The tower on a welding fixture ends in an open square tube, 40 mm outside with 3 mm walls. An arm on top must give the welder a straight, level lower edge to which loose pieces can be clamped for tacking. That edge lies 40 mm below the tower's top and runs from 160 to 250 mm to one side of its middle. The clamped pieces load it with up to 100 N, up, down or sideways, since the fixture turns over about an axis parallel to the arm and can be held at any angle. Spatter falls on it daily. Production is 20 a year.

A flat plate on edge is stiffest against loads up and down, and comes off the laser in one cut. I use 12 mm S235, thick enough to clamp on, and weld it across the tube's open end.

The profile is 100 mm high over the tower and falls to 41 mm where the arm steps down, 120 mm out. There, 100 N at 250 mm gives 13 N m, or about 4 MPa. Sideways, the same 13 N m bends the plate across its 12 mm, with about 13 MPa. The lower edge then runs level at 40 mm below the tower's top, with 8 mm corners.

The joint is the weak place, as the plate crosses only the tube's two 3 mm walls. The moment of 25 N m over 37 mm puts 680 N on 36 mm², or 19 MPa. A sideways load is worse. Its 25 N m twist the joint, which with 50 N of direct load on each wall makes 730 N, or 20 MPa in shear. As it acts 40 mm below the joint, it also bends the two 12 mm seams with 4 N m, or 28 MPa. Together that is about 45 MPa, far below the steel's 235 MPa. The weld needs a throat of 3 mm at both walls: a fillet under the arm, and a butt weld at the other wall, where the plate ends flush with the tube.

The model, in CadQuery:

```python
"""Tower arm. The origin is the middle of the tower's top; x points out along the arm and y up."""

import cadquery as cq

TOWER_REACH = 260

# a corner's third number rounds it
corners = [
    (-20, 0),
    (120, 0),
    (150, -40, 8),
    (TOWER_REACH, -40, 8),
    (TOWER_REACH + 30, 10, 8),
    (170, 30, 20),
    (80, 50, 20),
    (50, 100, 10),
    (-20, 100, 10),
]

outline = cq.Sketch().polygon([c[:2] for c in corners + corners[:1]])
for x, y, radius in (c for c in corners if len(c) == 3):
    outline = outline.vertices(cq.selectors.NearestToPointSelector((x, y, 0))).fillet(radius).reset()

part = cq.Workplane("XY", origin=(0, 0, -6)).placeSketch(outline).extrude(12)

result = part
```
